- Encloses a right-angle bevel drive at a robot's wheel and joins the wheel axle to a vertical steering leg. Eight a year.
- Datum: where the axle and leg axes cross.
- Crown wheel: 90 mm diameter, inboard of the leg.
- Bevel pinion: 48 mm diameter, on the leg's axis, its teeth ending 46 mm up, with a 26 mm hub above them.
- Outboard axle bearing: cup 47 mm, its back 45 mm outboard. Beyond it, a 40 x 7 mm shaft seal. The wheel hub starts at 64 mm.
- Inboard cover: seated 34 mm inboard, 118 mm flange, 100 mm pilot 7 mm deep, six M4 clearance holes on 109 mm.
- Pinion bearing: 32 x 13 mm, lower face 62 mm up.
- Leg: 31.98 mm diameter, end 75 mm up, with an 8 mm slot, 4 mm deep, facing outboard at 96 mm. It must come out for service.
- Loads: 1,960 N upward at 115 mm outboard, 500 N sideways at the axle, 130 N m drive and 90 N m steering torque.
- Holds fluid grease; works in mud.

The two bores must cross squarely, so I mill the housing from a 6061-T6 block in three set-ups, from inboard, from outboard and around the axle on an indexing head, and bore every seat. A casting pattern would never pay at eight a year.

A 118 mm drum holds a 100 mm chamber, which clears the crown wheel by 5 mm but the pinion's teeth by only 0.6 mm, so it can't shrink. Its 9 mm wall takes the M4 cover threads and two M14 ports, one at the bottom to drain and one high up to fill and vent. A 62 mm snout carries the bearing cup and seal.

The 50 mm wide neck has one 32 mm bore for pinion bearing and leg. A 5 mm slit on its inboard side lets two M8 screws clamp the leg, yet release it. The slit starts 85 mm up, above an O-ring groove at 78.5 to 81.2 mm, so grease stays in.

A dowel sets the leg's angle, but can't hold the steering torque alone. If the clamp slipped, 90 N m at 14 mm radius would put 6.4 kN on its tip, 6 mm from the middle of its 8 mm grip. Over 8 x 8 mm of aluminium that is 100 MPa, and the tilt adds 6 x 6,400 x 6 / (8 x 8²) = 450 MPa at the hole's edge: twice the yield of 276 MPa.

So the clamp must carry it. Its two M8 screws, tightened to 16 N m, pull 10 kN each. They sit 44 mm from the outboard wall on which the neck hinges, and the leg's axis 20 mm, so they press the leg with 44 kN. At a friction of 0.1 on 32 mm that holds 140 N m, which leaves a third for bending the neck shut.

That sum needs jaws that swing freely, and as drawn they don't. The slit ends in solid metal 8 mm below the lower screw, and jaws so short and 22 mm thick spend most of the pull on bending there, so the clamp can't be trusted with 90 N m. A 2 mm saw cut must free them: across the whole neck, 83.5 to 85.5 mm up, from the inboard face to the leg's axis. It stays above the O-ring groove. The section left outboard has a modulus of 2,320 mm³, so the wheel's 1,960 x 0.115 = 225 N m puts 97 MPa on it.

The model, in FreeCAD:

```python
"""Hub housing."""

import FreeCAD as App
import Part
from FreeCAD import Vector
from math import cos, radians, sin, sqrt, tan

X, Y, Z = Vector(1, 0, 0), Vector(0, 1, 0), Vector(0, 0, 1)
PITCH = {3: 0.5, 4: 0.7, 5: 0.8, 6: 1, 8: 1.25, 10: 1.5, 12: 1.75, 14: 1.5, 16: 1.5}
CLEARANCE = {3: 3.4, 4: 4.5, 5: 5.5, 6: 6.6, 8: 9, 10: 11}
POINT = tan(radians(31))  # a drill's point over its radius
LEAD = 0.5


# A hole is (at, along, d, depth, thread, through)
def clear(m, points, along, depth):
    """Clearance holes, from the side of the screw's head."""
    return [(p, along, CLEARANCE[m], depth, 0, True) for p in points]


def tapped(m, points, along, depth, through=False):
    return [(p, along, round(m - PITCH[m] + 0.01, 1), depth, m, through) for p in points]


def plain(d, points, along, depth):
    return [(p, along, d, depth, 0, True) for p in points]


def drilled_depth(depth, thread, through):
    """To the end of the full diameter: a blind thread has three pitches of hole under it."""
    return depth + (0 if through else 3 * PITCH[thread])


def circle_of(count, pcd, z, start=45):
    angles = [radians(start + 360 * i / count) for i in range(count)]
    return [Vector(pcd / 2 * cos(a), pcd / 2 * sin(a), z) for a in angles]


RUNNER = (25, 30, 20)
SHRUNK = 0.02
TAPERS = {"32004": (20, 42, 15, 12), "32005": (25, 47, 15, 11.5), "32006": (30, 55, 17, 13)}  # bore, outside, width, cup width
OUTER_BEARING_Z = 30
HUB_SEAL = (RUNNER[1], 40, 7)
HUB_D, HUB_IN, HUB_OUT, HUB_ROOM, HUB_FLOOR, SNOUT_D, SNOUT_END = 118, -34, 31, 100, 25.5, 62, 56
NECK_W, NECK_HALF, NECK_TOP, NECK_BLEND, NECK_HOLE, NECK_HOLE_END = 50, 24, 116, 12, 28, 47
PINION_BEARING = (15, 32, 13, 62)  # 3002: bore, outside, width, seat
NECK_BORE = PINION_BEARING[1]
NECK_PIN = (8, 18)
NECK_PIN_Z = 96
NECK_SLIT = 5
NECK_SLIT_END = 85
NECK_GROOVE = (35.1, 78.5, 81.2)
NECK_PINS = plain(NECK_PIN[0] - 0.03, [Vector(-NECK_PIN_Z, 0, NECK_HALF)], -Z, 9)
NECK_HOLES = clear(8, [Vector(-z, NECK_W / 2, HUB_IN + 9.5) for z in (93, 108)], -Y, (NECK_W - NECK_SLIT) / 2)
NECK_TAPS = tapped(8, [h[0] - Y * NECK_W for h in NECK_HOLES], Y, (NECK_W - NECK_SLIT) / 2, True)
HUB_PLUG = (14, 10)
HUB_PORTS = []
for angle in (0, 120):
    out = App.Rotation(Z, angle).multVec(X)
    HUB_PORTS += tapped(HUB_PLUG[0], [out * (HUB_D / 2 + 1)], -out, (HUB_D - HUB_ROOM) / 2 + 2, True)
HUB_SEAT = TAPERS["32005"][1] - SHRUNK
HUB_TAPS = tapped(4, circle_of(6, 109, HUB_IN, 30), Z, 9)


def turned(outside):
    """A solid body of revolution about Z from its outer line (diameter, z), from the lower end up."""
    line = [(0, outside[0][1]), *outside, (0, outside[-1][1])]
    points = [Vector(d / 2, 0, z) for d, z in line]
    return Part.Face(Part.makePolygon(points + points[:1])).revolve(Vector(0, 0, 0), Z, 360)


def drill(body, holes):
    """Threads stand at their major diameter; a blind one ends in its core hole and the drill's point."""
    for at, along, d, depth, thread, through in holes:
        mouth = thread or d
        if through:
            tool = Part.makeCylinder(mouth / 2, depth, at, along)
        else:
            end = drilled_depth(depth, thread, through)
            points = [Vector(r, 0, z) for r, z in [
                (0, 0), (mouth / 2, 0), (mouth / 2, depth), (d / 2, depth), (d / 2, end), (0, end + d / 2 * POINT)]]
            tool = Part.Face(Part.makePolygon(points + points[:1])).revolve(Vector(0, 0, 0), Z, 360)
            tool.Placement = App.Placement(at, App.Rotation(Z, along))
        body = body.cut(tool)
    return body


def hub_outline():
    """The neck points to -x, which is up on the robot."""
    r, half = HUB_D / 2, NECK_W / 2
    y = half + NECK_BLEND
    x = -sqrt((r + NECK_BLEND) ** 2 - y ** 2)
    centre = Vector(x, y, 0)
    inward = centre * (-1 / (r + NECK_BLEND))
    middle = centre + (inward - Y).normalize() * NECK_BLEND
    touch = centre + inward * NECK_BLEND

    corner, start = Vector(-NECK_TOP, half, 0), Vector(x, half, 0)
    corner2, start2, middle2, touch2 = [Vector(p.x, -p.y, 0) for p in (corner, start, middle, touch)]
    wire = Part.Wire([
        Part.LineSegment(corner, start).toShape(),
        Part.Arc(start, middle, touch).toShape(),
        Part.Arc(touch, Vector(r, 0, 0), touch2).toShape(),
        Part.Arc(touch2, middle2, start2).toShape(),
        Part.LineSegment(start2, corner2).toShape(),
        Part.LineSegment(corner2, corner).toShape(),
    ])
    return Part.Face(wire.translated(Vector(0, 0, HUB_IN)))


def neck_slit():
    r = NECK_SLIT / 2
    x0, x1 = -NECK_TOP - NECK_SLIT, -NECK_SLIT_END - r
    a, b = Vector(x0, -r, HUB_IN), Vector(x1, -r, HUB_IN)
    c, d = Vector(x1, r, HUB_IN), Vector(x0, r, HUB_IN)
    return Part.Face(Part.Wire([
        Part.LineSegment(a, b).toShape(),
        Part.Arc(b, Vector(-NECK_SLIT_END, 0, HUB_IN), c).toShape(),
        Part.LineSegment(c, d).toShape(),
        Part.LineSegment(d, a).toShape(),
    ]))


bearing_end, seat = OUTER_BEARING_Z + TAPERS["32005"][2], PINION_BEARING[3]

housing = hub_outline().extrude(Z * (HUB_OUT - HUB_IN))
housing = housing.cut(Part.makeBox(NECK_TOP, HUB_D, HUB_OUT - NECK_HALF,
                                   Vector(-HUB_D / 2 - 2 - NECK_TOP, -HUB_D / 2, NECK_HALF)))
housing = housing.fuse(Part.makeCylinder(SNOUT_D / 2, SNOUT_END - HUB_OUT, Vector(0, 0, HUB_OUT))).removeSplitter()
housing = housing.cut(turned([
    (HUB_ROOM + 2, HUB_IN), (HUB_ROOM, HUB_IN + 1), (HUB_ROOM, HUB_FLOOR), (HUB_SEAT, HUB_FLOOR), (HUB_SEAT, bearing_end),
    (HUB_SEAL[1], bearing_end), (HUB_SEAL[1], SNOUT_END - LEAD), (HUB_SEAL[1] + 1, SNOUT_END)]))

neck_bore = turned([(NECK_HOLE, NECK_HOLE_END), (NECK_HOLE, seat), (NECK_BORE, seat),
                    (NECK_BORE, NECK_TOP - LEAD), (NECK_BORE + 1, NECK_TOP)])
neck_bore.Placement = App.Placement(Vector(0, 0, 0), App.Rotation(Y, -90))
housing = housing.cut(neck_bore)
housing = housing.cut(Part.makeCylinder(NECK_GROOVE[0] / 2, NECK_GROOVE[2] - NECK_GROOVE[1],
                                        Vector(-NECK_GROOVE[1], 0, 0), -X))
housing = housing.cut(neck_slit().extrude(Z * (1 - HUB_IN - NECK_BORE / 2)))
housing = drill(housing, HUB_TAPS + NECK_PINS + NECK_HOLES + NECK_TAPS + HUB_PORTS)

result = housing.removeSplitter()
Part.show(result)
```
